- Holds a drone's battery and carries its sound computer. One needed.
- Datum: craft's centre; z = 0 at the tops of five posts with M3 threads, at (±30, 0), (30, 15.5) and (−30, ±15.5).
- Battery: 79 x 37 x 28 mm, 180 g, soft-skinned, warm in use. It goes in and out at the +x end without tools, and its leads leave there.
- Computer above: M2.5 holes at x = −19 and 39, y = ±24.5. Its underside may lie up to z = 46. With speaker and sound board it weighs about 0.2 kg.
- A 16 mm hook-and-loop strap must hold the battery in.
- Foam 4 mm thick goes round the case's sides and ends, 91 x 50 mm outside, and between it and the computer.
- Nothing sharp may touch the pack.
- Vibration at 117 to 175 Hz, hard landings, 10 to 30 °C.

A tunnel with ribs, wells and overhanging ears would need a complex mould. For one piece I print it in PA12 powder, which needs no supports inside and is tough in a hard landing.

The sleeve is 83 x 42 x 32.5 mm with 1.5 mm walls, closed at −x. Three half-round ribs a side guide the pack with 0.2 mm of play and keep air beside it; four slots in the floor bare its underside to the air, but the pack covers them, so no air flows through.

Two beams under the floor, 10 mm wide and 5 mm deep, rest on the posts. The M3 heads lie in wells 4 mm deep, so their tops stay more than 2 mm under the pack. Holes in the roof let the driver in.

Four ears, 4 mm high, reach out to the computer's holes, with recesses below for the screw heads. At the open end two cross bars take the strap, and floor and roof are slotted for it. The mouth is chamfered to spare the pack's skin, and so are the strap slots, by 0.5 mm. The air slots, wells and roof holes are rounded by 0.5 mm on the pack's side, and the ribs by 1 mm: left square, these edges would scrape the soft skin as the pack slides in and out. The strap lies between its bars and the pack.

The part in CadQuery (millimetres):

```python
"""Battery case. A hard sleeve inside the foam. The pack slides in from +X with air round it, and the computer is screwed to its four ears.
Drawn at its height in the craft: z = 0 is the ground, 96.5 below the tops of the posts."""

import math
import cadquery as cq

PLATE = 2  # the frame's top plate, on which the posts stand
M25_CLEAR = 2.7
M3_CLEAR = 3.2
ARM_TOP = 64.5
HUB_TOP = ARM_TOP + PLATE
DECK_POST_X, DECK_POST_Y = 30, 15.5
BRIGHT_POSTS = [(-DECK_POST_X, 0), (DECK_POST_X, 0), (DECK_POST_X, DECK_POST_Y)]
BLACK_POSTS = [(-DECK_POST_X, side * DECK_POST_Y) for side in (-1, 1)]
DECK_POSTS = BRIGHT_POSTS + BLACK_POSTS
DECK_POST_H = 30
BEAM_W = 10
BEAM_H = 5
DECK_Z = HUB_TOP + DECK_POST_H + BEAM_H
BLOCK_L = 91
BLOCK_W = 50
BLOCK_TOP = 134
FOAM_T = 4
CASE_L, CASE_W, CASE_WALL, CASE_R = BLOCK_L - 2 * FOAM_T, BLOCK_W - 2 * FOAM_T, 1.5, 5.5
DECK_SINK = (6.5, 4)  # the screws' heads lie in wells, far under the pack
CASE_VENTS, CASE_VENT = (13, 20), (28, 4)
EAR_D, EAR_ROOT, EAR_SINK = 7.5, 15, (5.2, 1.6)
BATTERY_W = 37
BATTERY_Z = DECK_Z + CASE_WALL
RIB_W, RIB_PLAY, RIB_Z = 2, 0.2, (2, 7, 21)  # ribs guide the pack and keep air beside it
EDGE = 0.5  # taken off the edges of the openings, which the pack's soft skin can touch
BELT_W, BELT_T, BAR_W, BAR_H = 16, 1.2, 3, (4, 2.5)  # the battery's strap, and the bars that it goes round
BAR_X, BAR_Z = CASE_L / 2 - BELT_T - BAR_W, (DECK_Z - BAR_H[0], BLOCK_TOP - CASE_WALL)
BELT_SLOT_X, BELT_SLOT_W = BAR_X - BELT_T - 0.6, BELT_W + 1
PI_Z = BLOCK_TOP + FOAM_T
PI_HOLES = [(x, y) for y in (24.5, -24.5) for x in (-19, 39)]


def level(z):
    """A horizontal workplane at height z."""
    return cq.Workplane("XY", origin=(0, 0, z))


def bay(wall):
    """The battery case as a block, less a wall: closed and rounded at -X, square at +X."""
    return (
        cq.Workplane("XY", origin=(wall - CASE_L / 2, 0, DECK_Z + wall))
        .box(CASE_L - wall, CASE_W - 2 * wall, BLOCK_TOP - DECK_Z - 2 * wall, centered=(False, True, False))
        .edges("|Z and <X")
        .fillet(CASE_R - wall)
    )


# a round bar, pointed at both ends; it lies half sunk in the case's wall
rib = (
    cq.Workplane("XY")
    .polyline([(CASE_R - CASE_L / 2, 0), (CASE_R - CASE_L / 2 + 2 * RIB_W, RIB_W / 2), (DECK_POST_X, RIB_W / 2), (BAR_X, 0)])
    .close()
    .revolve(360, (0, 0, 0), (1, 0, 0))
)

case = bay(0).cut(bay(CASE_WALL))
mouth = case.faces(">X").val().innerWires()[0]
case = case.newObject(mouth.Edges()).chamfer(0.6)

beams = (
    level(DECK_Z - BEAM_H)
    .pushPoints([(side * DECK_POST_X, 0) for side in (-1, 1)])
    .box(BEAM_W, CASE_W, BEAM_H, centered=(True, True, False))
)
ears = (
    level(BLOCK_TOP)
    .pushPoints(PI_HOLES)
    .circle(EAR_D / 2)
    .extrude(PI_Z - BLOCK_TOP)
    .pushPoints([(x, (y + math.copysign(EAR_ROOT, y)) / 2) for x, y in PI_HOLES])
    .rect(EAR_D, abs(PI_HOLES[0][1]) - EAR_ROOT)
    .extrude(PI_Z - BLOCK_TOP)
    .pushPoints(PI_HOLES)
    .circle(M25_CLEAR / 2 + 0.1)
    .cutBlind(PI_Z - BLOCK_TOP)
    .pushPoints(PI_HOLES)
    .circle(EAR_SINK[0] / 2)
    .cutBlind(EAR_SINK[1])
)
case = case.union(beams).union(ears)

case = (
    case.copyWorkplane(level(BLOCK_TOP))
    .pushPoints(DECK_POSTS)
    .hole(DECK_SINK[0], CASE_WALL)  # for the driver
    .copyWorkplane(level(BATTERY_Z))
    .pushPoints(DECK_POSTS)
    .cboreHole(M3_CLEAR + 0.2, DECK_SINK[0], DECK_SINK[1], CASE_WALL + BEAM_H)
    .copyWorkplane(level(DECK_Z))
    .pushPoints([(side * x, 0) for x in CASE_VENTS for side in (-1, 1)])
    .slot2D(*CASE_VENT, angle=90)
    .cutBlind(CASE_WALL)
)

for z in (BATTERY_Z, BLOCK_TOP - CASE_WALL):  # round the openings in the floor, then those in the roof, on the pack's side
    x, y = CASE_L / 2 - CASE_WALL - EDGE, CASE_W / 2 - CASE_WALL - EDGE
    openings = cq.selectors.BoxSelector((-x, -y, z - 0.1), (x, y, z + 0.1), boundingbox=True)
    case = case.edges(openings).fillet(EDGE)

slot = cq.Workplane("XY", origin=(BELT_SLOT_X, 0, DECK_Z)).box(
    CASE_L, BELT_SLOT_W, BLOCK_TOP - DECK_Z, centered=(False, True, False)
)
# chamfers the strap's slots in floor and roof, on the pack's side
flare = (
    cq.Workplane("XY", origin=(BELT_SLOT_X - 2 * EDGE, 0, BATTERY_Z - EDGE))
    .box(CASE_L, BELT_SLOT_W + 4 * EDGE, BLOCK_TOP - CASE_WALL - BATTERY_Z + 2 * EDGE, centered=(False, True, False))
    .faces("|Z")
    .edges()
    .chamfer(2 * EDGE)
)
case = case.cut(slot).cut(flare)

for z, height in zip(BAR_Z, BAR_H):
    bar = cq.Workplane("XY", origin=(BAR_X, 0, z)).box(BAR_W, 2 * EAR_ROOT, height, centered=(False, True, False))
    case = case.union(bar)

for side in (-1, 1):
    for z in RIB_Z:
        case = case.union(rib.translate((0, side * (BATTERY_W / 2 + RIB_PLAY + RIB_W / 2), BATTERY_Z + z)))

result = case
```
